Bottles of 66 mm diameter (the glass varies from 64 to 68) ride round a turret with their axes on a 150 mm radius, anticlockwise from above, at 33.3 rpm. Please design the fixed guide that receives them from the infeed star at −30° and keeps them in their pockets until the next guide starts at 68°. It must lead them in and must not squeeze them. From −10° on, a capping head on the same 150 mm radius sets a 30 mm cap on each bottle's 28 mm neck.

Angles count from the turret's axis, heights from the shoulders of two posts at radius 238, at 10° and 55°. Each post is 40 mm across and carries a pilot 14 mm in diameter and 12 high, with an M8 thread. Hand knobs with 34 mm collars and 35 mm studs go on top, since the guide is changed with the bottle.

The turret's star holds the bottle between heights 5 and 15, in rubber pockets 65 mm across whose flanks open outward by 22° on each side. A knob 52 mm across stands at radius 300, −30°, and reaches height 1. The heaviest bottle presses outward with 4 N. Water and spilt drink reach everything. Yearly need: 12.

With only 4 N to carry, the material is chosen for sliding: HDPE lets glass glide and doesn't mind water. The guide is a flat profile, routed from 20 mm sheet. It covers heights 0 to 20, and so backs the bottle where the star holds it.

I put the guide's face at radius 186 from −15° to 66°, level with the start of the next guide. Before that the face runs straight along the tangent to −32°, where the gap to the widest glass has opened to about 9 mm. The corners of that entry are rounded to 8 mm.

Nothing presses the bottle home here. In pockets 65 mm across it rests on the rubber flanks, 0.5 / sin 22° = 1.3 mm outside the 150 mm radius. Glass of 68 mm rests 1.5 / sin 22° = 4 mm outside it, with its outer side at 150 + 4 + 34 = 188, and there the guide would squeeze it by 2 mm. A face at radius 189 would clear it, but would let a 66 mm bottle stand 189 − 33 − 150 = 6 mm outside its head's axis, too far for the neck to find the cap. So I ask the star's designer to widen the rubber pockets to 68 mm, with their floors left at radius 150 − 32.5 = 117.5, and the guide is drawn to suit them. With the star as it is, the guide still squeezes the widest glass, which it must not, so the pockets must be widened before it is made. Glass of 68 mm then goes home with its outer side at 117.5 + 68 = 185.5, which leaves 0.5 mm. A 66 mm bottle can still stand 3 mm outside its head's axis, and one of 64 mm can stand 4 mm outside. The wider pockets no longer wedge them, so the capping and the rubber's hold against the chuck must be tried first.

The outer edge at radius 262 leaves 24 mm of material outside the post centres and stays 12 mm inside the star's knob. A round 14.2 mm hole at 10° and a slot at 55° drop over the pilots. The posts stand 182 mm apart, and over that length HDPE grows by about 0.03 mm a degree, so with two round holes the 0.2 mm of play would be gone after about 7 degrees. The slot is 14.2 wide and 16.2 long and points at the other post, which allows about 40 degrees either way; the knob's collar still covers it. Because the pilots are 12 mm high and the guide is 20, the knobs clamp the guide and not the posts.

The model, in FreeCAD:

```python
"""Rear guide. Level with the rubber star; its straight end leads the bottle in, and it clears 68 mm glass in rubber pockets as wide."""

import FreeCAD as App
import Part
from FreeCAD import Vector
from math import cos, radians, sin

UP = Vector(0, 0, 1)


def polar(r, angle):
    return Vector(r * cos(radians(angle)), r * sin(radians(angle)), 0)


BOTTLE = 66
PITCH_R = 150
GUIDE_THICK = 20
GUIDE_R = PITCH_R + BOTTLE / 2 + 1
REAR_POSTS = [polar(238, a) for a in (10, 55)]
REAR_GUIDE_R = GUIDE_R + 2
REAR_GUIDE_OUT = 262
PILOT = 14


def upright_edges(shape, points):
    """The upright edges of the guide that stand on the given points."""
    middles = [p + UP * (GUIDE_THICK / 2) for p in points]
    return [e for e in shape.Edges if any(e.CenterOfMass.distanceToPoint(m) < 0.01 for m in middles)]


inner, outer, start, lead, end = REAR_GUIDE_R, REAR_GUIDE_OUT, -32, 17, 66
outer_start = polar(outer, start)
inner_start = polar(inner / cos(radians(lead)), start)
lead_end = polar(inner, start + lead)
inner_end = polar(inner, end)
outer_end = polar(outer, end)

plan = Part.Wire([
    Part.LineSegment(outer_start, inner_start).toShape(),
    Part.LineSegment(inner_start, lead_end).toShape(),
    Part.Arc(lead_end, polar(inner, 30), inner_end).toShape(),
    Part.LineSegment(inner_end, outer_end).toShape(),
    Part.Arc(outer_end, polar(outer, 30), outer_start).toShape(),
])
part = Part.Face(plan).extrude(UP * GUIDE_THICK)
part = part.makeFillet(8, upright_edges(part, [outer_start, inner_start]))
part = part.makeFillet(2, upright_edges(part, [inner_end, outer_end]))

# a slot that points at the other post, since HDPE grows with warmth
r = (PILOT + 0.2) / 2
half = (PILOT + 2.2) / 2 - r
slot = Part.Wire([
    Part.LineSegment(Vector(-half, -r, 0), Vector(half, -r, 0)).toShape(),
    Part.Arc(Vector(half, -r, 0), Vector(half + r, 0, 0), Vector(half, r, 0)).toShape(),
    Part.LineSegment(Vector(half, r, 0), Vector(-half, r, 0)).toShape(),
    Part.Arc(Vector(-half, r, 0), Vector(-half - r, 0, 0), Vector(-half, -r, 0)).toShape(),
])
slot = Part.Face(slot).extrude(UP * GUIDE_THICK)
slot.Placement = App.Placement(REAR_POSTS[1], App.Rotation(UP, (10 + 55) / 2 - 90))
part = part.cut(slot)

part = part.cut(Part.makeCylinder((PILOT + 0.2) / 2, GUIDE_THICK, REAR_POSTS[0]))

result = part
Part.show(result)
```
